The print head of a concrete printing robot hangs below a beam and slides along it, and this part joins the head to its lower guides. Measured from its centre, two guide blocks, each 124 mm long and 48 mm wide, lie above it at 140 mm to either side, each with four M6 threads on a 50 × 35 mm pattern. Below, two upright plates 12 mm thick stand at ±78 mm, each with M6 threads at ±50 mm along the beam. Two bars, 40 mm square with an M8 thread in the end, rise from it at ±40 mm to the upper guides. If the nozzle, 630 mm below, brushes a hardened layer, it is pushed sideways with 200 N. Ten are made a year, and low weight matters.

All the neighbours meet this part on two parallel faces, so a flat plate joins them with no bends or welds that could tilt the guides.

It is cut from 6061-T6 aluminium, 160 × 340 × 10 mm. That covers both guide blocks with 6 mm to spare at the sides and 18 mm at each end.

The side push makes a moment of 200 × 0.63 = 126 N·m, or 450 N at each block row. Over the 62 mm from there to the upright plate this bends the plate with 28 N·m, about 10 MPa. Strength is ample.

All holes are plain clearance holes, 6.6 and 9 mm, because the threads are in the neighbours. They are drilled in a jig so that they meet those threads. The rails line up the blocks, and the 0.3 mm of play on each side of an M6 screw lets them settle before it is tightened. The outer edges are broken by 0.4 mm, since hands reach in here to clean the head.

CAD program (build123d, mm):

```python
"""Head saddle."""

import math
from typing import NamedTuple
from build123d import *

PITCH = {3: 0.5, 4: 0.7, 5: 0.8, 6: 1, 8: 1.25, 10: 1.5, 12: 1.75, 16: 2, 20: 1.5, 24: 3}  # ISO 261: coarse, but M20 fine
CLEAR = {3: 3.4, 4: 4.5, 5: 5.5, 6: 6.6, 8: 9, 10: 11, 12: 13.5, 16: 17.5, 24: 26}  # ISO 273, medium
TAP_RUN_OUT = 3  # pitches of drilled hole under a thread
DRILL_POINT = 140
EDGE_BREAK = 0.4  # on cut edges that a hand meets; small plates are tumbled instead
SIDES = (-1, 1)
X, Y, Z = Vector(1, 0, 0), Vector(0, 1, 0), Vector(0, 0, 1)


def facing(normal, x=0, y=0, z=0):
    """The plane through a point that looks along one of the axes."""
    return Plane((x, y, z), x_dir=Y if normal.X else X, z_dir=normal)


def grid(dx, dy, about=((0, 0),)):
    return tuple((x + i * dx / 2, y + j * dy / 2) for x, y in about for i in SIDES for j in SIDES)


def row(count, pitch, y=0):
    return tuple(((k - (count - 1) / 2) * pitch, y) for k in range(count))


class Holes(NamedTuple):
    """Like holes in one face. kind: through, bored, tapped, tapped through or reamed; sink: a counterbore's diameter and depth."""
    face: Plane
    at: tuple
    d: float
    depth: float
    kind: str = "through"
    sink: tuple = ()


class Guide(NamedTuple):
    length: float
    rail_w: float
    rail_h: float
    height: float
    block_w: float
    block_l: float
    screw: int
    rail_at: tuple
    block_at: tuple


CHORD_Y = 140
HEAD_GUIDE = Guide(1060, 23, 22, 40, 48, 124, 6, row(7, 160), grid(50, 35))
HEAD_L = 160
HEAD_Y = 72
HEAD_T = 10
HEAD_SIDE_T = 12
HEAD_BLOCK_SCREWS = tuple((u, s * CHORD_Y + v) for s in SIDES for u, v in HEAD_GUIDE.block_at)
HEAD_SIDE_SCREWS = grid(100, 2 * HEAD_Y + HEAD_SIDE_T)
TIES_AT = ((0, -40), (0, 40))
SADDLE_HOLES = [Holes(facing(Z, z=HEAD_T), HEAD_BLOCK_SCREWS + HEAD_SIDE_SCREWS, CLEAR[6], HEAD_T), Holes(facing(Z, z=HEAD_T), TIES_AT, CLEAR[8], HEAD_T)]


def outline(points, plane=Plane.XY, radius=0):
    """A sketch of a polygon, with its corners rounded if a radius is given."""
    with BuildSketch(plane) as sketch:
        with BuildLine():
            Polyline(*points, close=True)
        make_face()
        if radius:
            fillet(sketch.vertices(), radius)
    return sketch.sketch


def pad(plane, length, width, radius=0, at=((0, 0),)):
    """A sketch of rectangles."""
    with BuildSketch(plane) as sketch:
        with Locations(*at):
            RectangleRounded(length, width, radius) if radius else Rectangle(length, width)
    return sketch.sketch


def cutters(plane, points, at=((0, 0),)):
    """A revolved (r, z) profile at each point of a plane."""
    tool = Solid.revolve(outline(points, Plane.XZ).face(), 360, Axis.Z)
    return [tool.moved(plane.location * Pos(x, y)) for x, y in at]


def drill(*patterns):
    holes = []
    for h in patterns:
        r = h.d / 2
        mouth = [(0, 0), (h.sink[0] / 2, 0), (h.sink[0] / 2, -h.sink[1]), (r, -h.sink[1])] if h.sink else [(0, 0), (r, 0)]
        end = [(r, -h.depth), (0, -h.depth)]
        if h.kind == "tapped":
            core, deep = r - PITCH[h.d] / 2, h.depth + TAP_RUN_OUT * PITCH[h.d]
            end = [(r, -h.depth), (core, -h.depth), (core, -deep), (0, -deep - core / math.tan(math.radians(DRILL_POINT / 2)))]
        holes += cutters(h.face, mouth + end, h.at)
    if holes:
        add(holes, mode=Mode.SUBTRACT)


def break_edges(piece):
    """Chamfers every edge of a plate's two faces."""
    faces = piece.faces().filter_by(Plane.XY).sort_by(Axis.Z)
    chamfer(faces[0].edges() + faces[-1].edges(), EDGE_BREAK)


def plate(sketch, thickness, *holes, broken=False):
    with BuildPart() as piece:
        extrude(sketch, thickness, dir=Z)
        if broken:
            break_edges(piece)
        drill(*holes)
    return piece.part


result = plate(pad(Plane.XY, HEAD_L, 2 * CHORD_Y + 60, 4), HEAD_T, *SADDLE_HOLES, broken=True)
```
